The bearing bars of a drum grating end in the open, and we want those ends tied together. There are 24 bars, 40 mm deep and 2 mm thick, 33.3 mm apart.

Datum: middle of the grating's top edge, in the plane of the bar ends. The bars' undersides, 40 mm down, rest on a level ledge, so nothing may stick out below them. The cross bars, and the folded edge pieces along both sides, meet at 396 mm either side of the datum; your part should reach them. The sump's end wall is 5.6 mm beyond the bar ends at ledge level and leans away above that. It stops the grating lengthwise, and we want 2 to 5 mm of play.

Expect shoves of 250 N, oil, and scrapes from drums. Both ends need one, so 2,000 a year.

A plain flat strip does this: S235, laser cut, 792 x 40 x 1.9 mm.

Its length reaches both side edge pieces, so that the corners can be tacked together and the grating gets a closed frame. Its depth equals that of the bars. Each bar end is then held over its full height, which keeps it upright, and the strip's lower edge comes level with the bars on the ledge.

The thickness comes off the gap to the end wall: 5.6 less 1.9 leaves 3.7 mm of play. When the grating slides, the strip's lower edge meets the wall instead of 24 sharp bar ends, and a shove spreads over the width.

The strip is tack welded to the bar ends. It needs no holes or folds. The finished grating is hot-dip galvanised in one piece, which also covers the cut edges and the tacks.

The model, in CadQuery:

```python
"""End band, drawn lying flat; +Y is up on the grating.

The origin is the middle of the top edge, halfway through the thickness: 0.95 mm beyond the plane of the bar ends.
"""

import cadquery as cq

MAT_WIDTH = 792
BAR_DEPTH = 40
BAND = 1.9  # 14 gauge

result = (
    cq.Workplane("XY")
    .center(0, -BAR_DEPTH / 2)
    .rect(MAT_WIDTH, BAR_DEPTH)
    .extrude(BAND / 2, both=True)
)
```
